A vacuum sample rod, 8 mm thick, hangs from this part, which closes the port above it and serves as the handle for drawing the rod out. The rod's top 18 mm carry a flat, 0.5 mm deep, which vents a blind seat; in the flat, 12 mm from the rod's end, is a 3.4 mm pocket, 2 mm deep. With the port's sealing face as zero, the port has a 20 mm bore, a 20 × 1.5 mm O-ring in a groove 24.2 mm across, and M2.5 threads 10.3 mm down on a 32 mm circle, at every quarter turn; a 3 mm pin beside it, 16.5 mm out and 30° past one thread, stands about 3 mm high. A slide 22.5 mm behind the axis rises to 80 mm; in front of it a wall, 20 mm behind the axis, rises to 9 mm. Air presses down with up to 90 N, the rod must always return facing the same way and must not drop, and 30 are wanted a year.

One turned piece of stainless 316 is plug, flange and handle, so there is no joint to leak.

The flange is 39 mm across and 6 mm thick, and its flat underside closes the O-ring's groove. Four countersunk M2.5 screws hold it. A 3.2 mm blind hole takes the pin; since the pin stands off the screws' pitch, the flange goes down one way only.

Below, a 19.92 mm spigot, 10 mm long, centres the stem in the port. The rod sits 16 mm deep in an 8.03 mm bore that ends level with the flange's top, so no air path leads through. An M3 × 8 set screw in the spigot's side holds it, 2 mm deep in the rod's pocket. Once the spigot is in the port, the port's wall lets that screw back out by 0.5 mm only; 1.5 mm then still stands in the pocket, so the rod cannot drop.

The 14 mm shank rises to 81 mm, level with the slide's top, where a hand can grip it.

The part in FreeCAD (millimetres):

```python
"""Stem."""

import math
import FreeCAD as App
import Part
from FreeCAD import Vector

FORTH = Vector(0, -1, 0)
DOWN = Vector(0, 0, -1)
UP = Vector(0, 0, 1)
CLEARANCE = {2: 2.4, 2.5: 2.9, 3: 3.4, 4: 4.5}  # ISO 273 medium
SUNK_HEAD = 2.24  # ISO 10642 head, in thread diameters
DOWEL_D = 3
LEAD_IN = 0.3
THROAT_BORE = 20
FLANGE_D, FLANGE_T, FLANGE_SCREW_R = 39, 6, 16
STEM_D, STEM_H, STEM_NECK_D, STEM_NECK_Z, STEM_NECK_R, STEM_CONE_H, STEM_CROWN_D = 14, 81, 12.6, (63.5, 67), 0.5, 2.3, 6
CLOCK_R, CLOCK_ANGLE, CLOCK_OUT, CLOCK_PLAY = 16.5, 300, 3, 0.2  # a dowel under the flange lets the stem go back one way only
SPIGOT_L = 10
ROD_IN = 16
ROD_SCREW_Z = -6
ROD_D = 8


def hole(mouth, way, d, depth):
    """A drill that runs from the mouth the given way."""
    return Part.makeCylinder(d / 2, depth, mouth, way)


def countersunk(mouth, way, m, depth):
    d, sink_d = CLEARANCE[m], round(SUNK_HEAD * m, 2)
    sink = Part.makeCone(sink_d / 2, d / 2, (sink_d - d) / 2, mouth, way)
    return [hole(mouth, way, d, depth), sink]


def on_circle(r, angles, z):
    return [Vector(r * math.cos(math.radians(a)), r * math.sin(math.radians(a)), z) for a in angles]


def lead_in(d, z, way, size=LEAD_IN):
    """The chamfer at the mouth of a bore that runs from z the given way."""
    return Part.makeCone(d / 2 + size, d / 2, size, Vector(0, 0, z), way)


def turned(*profile):
    """A half section from corners (diameter, z), revolved about z."""
    points = [Vector(d / 2, 0, z) for d, z in profile]
    section = Part.Face(Part.makePolygon(points + points[:1]))
    return section.revolve(Vector(0, 0, 0), Vector(0, 0, 1), 360)


SQUARE_ANGLES = (0, 90, 180, 270)
SPIGOT_D, ROD_SEAT_D = THROAT_BORE - 0.08, ROD_D + 0.03
STEM_FOOT = [(SPIGOT_D - 2, -SPIGOT_L), (SPIGOT_D, 1 - SPIGOT_L), (SPIGOT_D, 0), (FLANGE_D, 0), (FLANGE_D, FLANGE_T - LEAD_IN)]
STEM_SHANK = [(FLANGE_D - 2 * LEAD_IN, FLANGE_T), (STEM_D, FLANGE_T), (STEM_D, STEM_NECK_Z[0]), (STEM_NECK_D, STEM_NECK_Z[0]), (STEM_NECK_D, STEM_NECK_Z[1]),
              (STEM_D, STEM_NECK_Z[1]), (STEM_D, STEM_H - STEM_CONE_H), (STEM_CROWN_D, STEM_H)]

stem = turned((0, -SPIGOT_L), *STEM_FOOT, *STEM_SHANK, (0, STEM_H))
neck_edges = [e for e in stem.Edges if isinstance(e.Curve, Part.Circle) and math.isclose(2 * e.Curve.Radius, STEM_NECK_D)]
stem = stem.makeFillet(STEM_NECK_R, neck_edges)

# rod seat
stem = stem.cut(hole(Vector(0, 0, -SPIGOT_L), UP, ROD_SEAT_D, ROD_IN))
stem = stem.cut(lead_in(ROD_SEAT_D, -SPIGOT_L, UP))

# flange screws
for mouth in on_circle(FLANGE_SCREW_R, SQUARE_ANGLES, FLANGE_T):
    for tool in countersunk(mouth, DOWN, 2.5, FLANGE_T):  # no counterbore reaches past the stem
        stem = stem.cut(tool)

# rod screw, M3, drilled from 1 mm outside the spigot to the axis
stem = stem.cut(hole(Vector(0, SPIGOT_D / 2 + 1, ROD_SCREW_Z), FORTH, 3, SPIGOT_D / 2 + 1))

# dowel
for mouth in on_circle(CLOCK_R, [CLOCK_ANGLE], 0):
    stem = stem.cut(hole(mouth, UP, DOWEL_D + CLOCK_PLAY, CLOCK_OUT + 0.5))

result = stem
Part.show(result)
```
